Design the sliding latch at the top of a drop-out fuse tube. Fuse wire holds it down with 80 N; when the wire melts, it rises 12 mm and frees a contact arm.

Datum: tube axis and top end; z up, x away from the arm. The tube is 18 mm across down to z −41.5, then 22 mm.

- Lift spring, 21.6 mm outside, on that step: 20 mm long when held, giving 50 N.
- Cap: 24 × 1.5 mm thread. It clamps a 21 mm disc level with the tube's end.
- Arm's finger: 5 mm thick, x −16.5 to −22.5, top at z −39.5. It pushes toward −x with 60 N and must hold there. Freed, it swings 8 mm that way; reloading must push it back.
- Two contact leaves, 12 mm apart, at x −17.5, z −39, take 20 A.
- A fixed hook, x 15.5 to 22, underside z −43.5, ends the rise.

Keep above z −71. Outdoors; 20,000 yearly.

The ferrule is a sleeve with a latch on its side. I sand cast it in aluminium bronze, for strength and conduction, then turn the bores and the cap's thread.

Bores of 22.3 and 18.3 mm slide on the tube's two diameters. The shoulder between them leaves the 20 mm the spring needs, inside a 3.1 mm wall.

A fin 12 mm thick fits between the leaves and is silvered for them. Its channel, 6.6 mm wide, takes the finger. The blocking face leans 15°: the finger's push lifts the ferrule with 60 × sin 15° = 16 N. With the spring's 50 N that makes 66 N, which the wire's 80 N holds down even without friction. Once the wire melts, friction at 0.3 resists with only 17 N, so the ferrule rises, and the lean helps the release. If the face galls, the spring may need help from the blow of the parting fuse; that has to be tested.

Below this face the channel slopes outward. The finger runs down the slope when the ferrule rises, and is pushed back up it in reloading.

A lug opposite, its top at z −55.5, meets the hook after 12 mm.

The part in FreeCAD (millimetres):

```python
"""Upper ferrule. The tube's top end, the brief's z 0, is at z = 195.5 here; x is the same."""

import math

import FreeCAD as App
import Part
from FreeCAD import Vector

DRAFT = 2
CAST_EDGE = 0.8
CORE_D, TUBE_TOP = 22, 195.5
STEM_D = 18
FERRULE_D = 28.5
FERRULE_Z = 134
CHAMBER_TOP = 174
CAP_THREAD = 24
FIN_T, CHANNEL_W, LUG_TOP = 12, 6.6, 140
FIN = [(-12, 141), (-38, 141, 1.5), (-37, 147, 2), (-26, 157, 6), (-22, 165, 2), (-12, 166)]
LATCH_X, LATCH_LEAN = -23.45, 15  # the face that blocks the finger leans, so that the finger's push helps the ferrule rise
CHANNEL = [(-14.5, 140), (-14.5, 157.5, 2), (LATCH_X + 7.5 * math.tan(math.radians(LATCH_LEAN)), 157.5, 2), (LATCH_X, 150), (-34, 140)]


def outline(corners, y=0, inset=0):
    """A closed wire at y from corners (x, z) or (x, z, radius); inset needs them clockwise in x, z."""
    bends = []
    for i, (x, z, *radius) in enumerate(corners):
        before, after = corners[i - 1], corners[(i + 1) % len(corners)]
        corner = Vector(x, y, z)
        a = (Vector(before[0], y, before[1]) - corner).normalize()
        b = (Vector(after[0], y, after[1]) - corner).normalize()
        turn = b.cross(a).y  # negative at an inner corner
        corner = corner + (a + b) * (inset / turn)
        if radius:
            r = radius[0] - math.copysign(inset, turn)
            half_angle = a.getAngle(b) / 2
            length = r / math.tan(half_angle)
            middle = (a + b).normalize() * (r / math.sin(half_angle) - r)
            bends.append([corner + a * length, corner + middle, corner + b * length])
        else:
            bends.append([corner])

    edges = []
    for bend, following in zip(bends, bends[1:] + bends[:1]):
        if len(bend) == 3:
            edges.append(Part.Arc(*bend).toShape())
        edges.append(Part.LineSegment(bend[-1], following[0]).toShape())
    return Part.Wire(edges)


def box_outline(x0, x1, z0, z1, radius):
    return [(x0, z0, radius), (x0, z1, radius), (x1, z1, radius), (x1, z0, radius)]


def slab(corners, half, taper, edge=0):
    """A side outline extruded both ways from the parting y = 0, leaning in by taper, its last edges rounded."""
    inset = half * math.tan(math.radians(taper))
    body = Part.makeLoft([outline(corners), outline(corners, half, inset)], True, True)
    if edge:
        body = body.makeFillet(edge, [e for e in body.Edges if e.CenterOfMass.y > half - 0.01])
    return [body, body.mirror(Vector(0, 0, 0), Vector(0, 1, 0))]


FERRULE_END = [(13, 172), (13, 178), (CAP_THREAD / 2 - 1.1, 178), (CAP_THREAD / 2 - 1.1, 181), (CAP_THREAD / 2, 181), (CAP_THREAD / 2, TUBE_TOP - 1), (CAP_THREAD / 2 - 1, TUBE_TOP)]

r = FERRULE_D / 2
profile = [(0, FERRULE_Z), (r + 0.7, FERRULE_Z), (r + 0.7, 143), (r, 144), (r, 171), *FERRULE_END, (0, TUBE_TOP)]
part = Part.Face(outline(profile)).revolve(Vector(0, 0, 0), Vector(0, 0, 1), 360)

fin = slab(FIN, FIN_T / 2, DRAFT, CAST_EDGE)
lug = slab(box_outline(10, 21, FERRULE_Z + 0.5, LUG_TOP, 1), 7, DRAFT)
part = part.multiFuse(fin + lug).removeSplitter()

channel = Part.Face(outline(CHANNEL, -CHANNEL_W / 2)).extrude(Vector(0, CHANNEL_W, 0))
part = part.cut(channel)

part = part.cut(Part.makeCylinder((CORE_D + 0.3) / 2, CHAMBER_TOP - FERRULE_Z, Vector(0, 0, FERRULE_Z)))
part = part.cut(Part.makeCylinder((STEM_D + 0.3) / 2, TUBE_TOP - FERRULE_Z, Vector(0, 0, FERRULE_Z)))

result = part.removeSplitter()
Part.show(result)
```
